Please house one rotor motor at the end of a drone's boom. Datum: centre of the motor's seat; z up, y outward along the boom.

- Motor: base 26 mm, turning can 30 mm from z = 3.6, height 28 mm. Its vented top needs air. Three 2.3 mm leads come from inboard and must not touch the can.
- Metal motor plate from below: 24 mm spigot up to z = 0, 29 mm flange with its top at z = -1.8, saddle 10.4 mm wide, up to z = 0 and inward to y = -15.5.
- Servo, 8 × 33 mm, lying at z = -5 from y = -10.4 inward.
- Boom end at y = -52, 30.9 × 18.8 mm, its top at z = 13.6, with two 3 mm dowels 10 mm to either side of the tube's axis and parallel to it. A 12 mm tube starts at y = -23.3, z = 10 and falls inward at 9.5°.
- Lamp, 15 × 6 × 4.2 mm, facing outward.

Loads: 17.5 N up, 46 N down. Quantity: 480 a year.

The pod is a cup with a neck, a nose and a keel, crossed by slanting bores and lead ways. Sintered PA12 makes these in one piece without cores; it is painted like the boom.

The well is 31.2 mm across, 0.6 mm clear of the turning can. Its rim stops at z = 23, so the top 5 mm of the motor stands in the air. Near the floor a ledge 1.2 mm thick reaches in to 27 mm diameter; the lamp's thin lead runs round under it and cannot rise to the can there. The ledge is cut away for 10 mm at the neck and 5 mm at the nose; at the nose a dab of silicone must hold the lead down before the motor goes in.

The motor's leads come in low from the neck, under a roof at z = 3.1 that reaches from the well to y = -16.8 and keeps them off the can. A roof at z = 4.2 would lie 0.6 mm above the can's lower edge and let them rub on it. The middle 8 mm of the way's floor lies at z = 0.3 as far as y = -18, and slopes up from there to y = -22, z = 3.2. This leaves 2.8 mm of height for the 2.3 mm leads, 0.5 mm between roof level and can, and 1.2 mm of wall over the servo's bore.

The floor is 1.8 mm thick with a 24.2 mm hole. The plate's flange lies beneath, so the rotor's lift pulls it against the floor and does not peel the bond.

The neck takes the tube in a 12.2 mm bore, with ports for glue. A keel below encloses the servo in an 8.2 mm bore, and the nose holds the lamp.

The model, in CadQuery:

```python
"""Pod."""

import math
import cadquery as cq

MOTOR_DROP = 12
LEG_RISE = 9.5
LEG_TOP = 10.3
POD_STEP, POD_SEAM = 40, 52  # the seam lies 12 inside the step, so that the boom fits the powder bed
SPAR_D = 12
SPAR_UNDER = 8.3
SPAR_END = 25
PEG_X = 10
SEAM_AT = 27.5
MOTOR_BASE_D = 26
POD_H, POD_FLOOR, WELL_R, NOSE_TIP, LAMP_AT = 23, 1.8, 15.6, 28.5, (21.5, 8.5)
POD_SIDE = [(15.4, -POD_FLOOR), (17.4, 2, 4), (19.1, 18, 8), (16.9, POD_H, 0.6)]  # radius, z, rounding
PLATE_SPIGOT = 24
SADDLE_W = 10.4
SADDLE_Y = (-15.5, 4.5)
SERVO_D = 8
SERVO_L = 33
SERVO_Y = -10.4
SERVO_Z = -5
X, Y, Z = cq.Vector(1, 0, 0), cq.Vector(0, 1, 0), cq.Vector(0, 0, 1)
SIGNS = (1, -1)


def outline(points):
    """A sketch through corners (u, v) or (u, v, radius)."""
    corners = [p[:2] for p in points]
    sketch = cq.Sketch().polygon([*corners, corners[0]])
    for u, v, radius in (p for p in points if len(p) > 2):
        sketch.reset().vertices(cq.selectors.NearestToPointSelector((u, v, 0))).fillet(radius)
    return sketch.reset()


def both(points):
    """The corners of one half, and their mirror image across u = 0."""
    return [*points, *[(-p[0], *p[1:]) for p in points[::-1]]]


def oblong(u0, u1, v0, v1, radius=0):
    return [(u, v, radius) if radius else (u, v) for u, v in ((u0, v0), (u1, v0), (u1, v1), (u0, v1))]


def slot(a, b, width):
    du, dv = b[0] - a[0], b[1] - a[1]
    middle = ((a[0] + b[0]) / 2, (a[1] + b[1]) / 2)
    return cq.Sketch().push([middle]).slot(math.hypot(du, dv), width, math.degrees(math.atan2(dv, du))).reset()


def prism(axis, a, b, shape, at=cq.Location()):
    """Extrudes corners or a sketch along an axis from a to b; (u, v) are the two other coordinates in their order."""
    plane, origin = {
        "X": ("YZ", (min(a, b), 0, 0)),
        "Y": ("XZ", (0, max(a, b), 0)),
        "Z": ("XY", (0, 0, min(a, b))),
    }[axis]
    sketch = outline(shape) if isinstance(shape, list) else shape
    body = cq.Workplane(plane, origin=origin).placeSketch(sketch).extrude(abs(b - a))
    return cq.Workplane(obj=body.val().moved(at))


def holes(points, way, d, depth, at=cq.Location()):
    """Cylinders from the points along way."""
    return cq.Workplane("XY").newObject(
        [cq.Solid.makeCylinder(d / 2, depth, cq.Vector(*p), way).moved(at) for p in points]
    )


def turned(profile, at=cq.Location()):
    """Revolves corners (r, z) about z."""
    body = cq.Workplane("XZ").placeSketch(outline(profile)).revolve(360, (0, 0, 0), (0, 1, 0))
    return cq.Workplane(obj=body.val().moved(at))


def pair(x, y, z):
    return [(x, y, z), (-x, y, z)]


CROWN = cq.Location((0, 0, LEG_TOP + MOTOR_DROP), (1, 0, 0), LEG_RISE)  # the top face of leg and neck, seen from the pod
SPAR = CROWN * cq.Location(cq.Plane(origin=(0, -SPAR_END, -SPAR_UNDER), xDir=(1, 0, 0), normal=(0, -1, 0)))
NOSE_FACE = cq.Location((0, 0, 17.1), (1, 0, 0), -5.9)  # the top of the pod's nose
SEAM_SECTION = (30.9, 18.8)


def leg_section(along, width, height, blend=1.1):
    """A loft's upright section, its corners blended over that length of each side."""
    top = LEG_TOP + MOTOR_DROP - along * math.tan(math.radians(LEG_RISE))
    low = top - height
    shape = both([(width / 2 - 3.5, top), (width / 2, top - 3.5), (width / 2, low + 4), (width / 2 - 4, low)])
    spots = [cq.Vector(u, -along, v) for u, v in shape]
    ways = [(b - a).normalized() for a, b in zip(spots, [*spots[1:], spots[0]])]
    edges = []
    for k, p in enumerate(spots):
        edges.append(cq.Edge.makeTangentArc(p - ways[k - 1] * blend, ways[k - 1], p + ways[k] * blend))
        edges.append(cq.Edge.makeLine(p + ways[k] * blend, spots[(k + 1) % len(spots)] - ways[k] * blend))
    return cq.Wire.assembleEdges(edges)


ledge, keel = MOTOR_BASE_D / 2 + 0.5, SADDLE_W / 2 + 0.2

pod = turned([(0, -POD_FLOOR), *POD_SIDE, (0, POD_H)])
for rows in (((POD_SEAM, *SEAM_SECTION), (POD_STEP, 30, 16.6)), ((POD_STEP, 28.6, 15.8), (8, 27, 18.5))):
    pod = pod.union(cq.Workplane(obj=cq.Solid.makeLoft([leg_section(*row) for row in rows], True)))
nose = (
    cq.Workplane("XZ", origin=(0, 9, 0))
    .placeSketch(
        outline(oblong(-14.6, 14.6, 0, 16.2, 1.5)),
        outline(oblong(-10, 10, 7, 14.2, 1.2)).moved(cq.Location((0, 0, 9 - NOSE_TIP))),
    )
    .loft()
)
pod = pod.union(nose)
# the servo's keel under the neck
pod = pod.union(prism("Y", -POD_SEAM, SADDLE_Y[0] - 0.1, both([(keel, SERVO_Z - keel, keel - 1), (keel, 4)])))
for p in pair(PEG_X, 0, SEAM_AT + 2):
    place = SPAR * cq.Location(cq.Plane(origin=p, xDir=(1, 0, 0), normal=(0, 0, -1)))
    pod = pod.cut(turned([(0, 0), (1.5, 0), (1.5, 9), (1.4, 9), (1.4, 9.5), (0, 10.3)], place))

# The well; its ledge keeps the lamp's lead off the can, and the low roof of the leads' way the motor's leads
pod = (
    pod.cut(turned([(0, 0), (WELL_R - 0.6, 0), (WELL_R - 0.6, 1.9), (ledge, 1.9), (ledge, 3.1), (WELL_R, 3.1), (WELL_R, POD_H), (0, POD_H)]))
    .cut(holes([(0, 0, 0)], Z, SPAR_D + 0.2, POD_SEAM, SPAR))
    .cut(prism("X", -5, 5, [(-11, 0), (-15.7, 0.5), (-20, 2.9), (-26, 3.8), (-26, 14), (-21.5, 14), (-19.5, 8), (-16.8, 4.2), (-16.8, 3.1), (-11, 3.1)]))
    # lowers the way's floor for the motor's leads, and meets it again at y = -22
    .cut(prism("X", -4, 4, [(-11, 0.3), (-18, 0.3), (-24, 4.65), (-11, 1)]))
)

# Seats of the motor plate and of the servo
pod = (
    pod.cut(holes([(0, 0, 0)], -Z, PLATE_SPIGOT + 0.2, POD_FLOOR))
    .cut(prism("Z", -POD_FLOOR, 1, oblong(-keel + 0.1, keel - 0.1, SADDLE_Y[0] - 0.1, 0)))
    .cut(holes([(0, 0, SERVO_Z)], -Y, SERVO_D + 0.2, POD_SEAM))
    .cut(prism("Y", -POD_SEAM, SERVO_Y - SERVO_L - 1, oblong(-3.5, 3.5, SERVO_Z, 3)))
)

# The boom's marks, which run on over the neck
pod = pod.cut(prism("Z", -0.9, 2, both([(3, -72), (3, -29), (5.5, -19.5)]), CROWN))
for s in SIGNS:
    pod = (
        pod.cut(prism("Z", -0.7, 2, slot((s * 6.5, -49), (s * 10.5, -43.5), 1.8), CROWN))
        .cut(prism("X", s * 15, s * 18, slot((-68, -9.5), (-50, -9.5), 1.2), CROWN))
        .cut(prism("Y", -55.2, -54, oblong(s * 14.7, s * 18, -20, -12.5), CROWN))
    )

pod = (
    pod.cut(holes(pair(8.3, -24, 1), -Z, 3.2, 5, CROWN))
    .cut(holes([(-16, -33, -SPAR_UNDER)], X, 3.4, 32, CROWN))  # glue ports
    .cut(prism("Y", LAMP_AT[0], NOSE_TIP, oblong(-7.6, 7.6, LAMP_AT[1] - 0.1, LAMP_AT[1] + 4.3)))
    .cut(prism("X", -2.5, 2.5, [(12.5, 0.3), (14.8, 0.3), (17.5, 4.8), (22, 9), (22, 12), (16.5, 6), (12.5, 3.6)]))
)

# Two sunk panels with a dimple each on the nose, and two slots on the shoulder
for s in SIGNS:
    shoulder = cq.Location((0, 0, 0), (0, 0, 1), s * 26)
    pod = (
        pod.cut(prism("Z", -0.5, 2, oblong(s * 3.6, s * 9.6, 20, 26.5, 1), NOSE_FACE))
        .cut(holes([(s * 6.6, 23.5, -0.8)], Z, 3.6, 2, NOSE_FACE))
        .cut(prism("Y", 17.3, 21, slot((-3.4, POD_H - 2.6), (3.4, POD_H - 2.6), 1), shoulder))
    )

result = pod
```
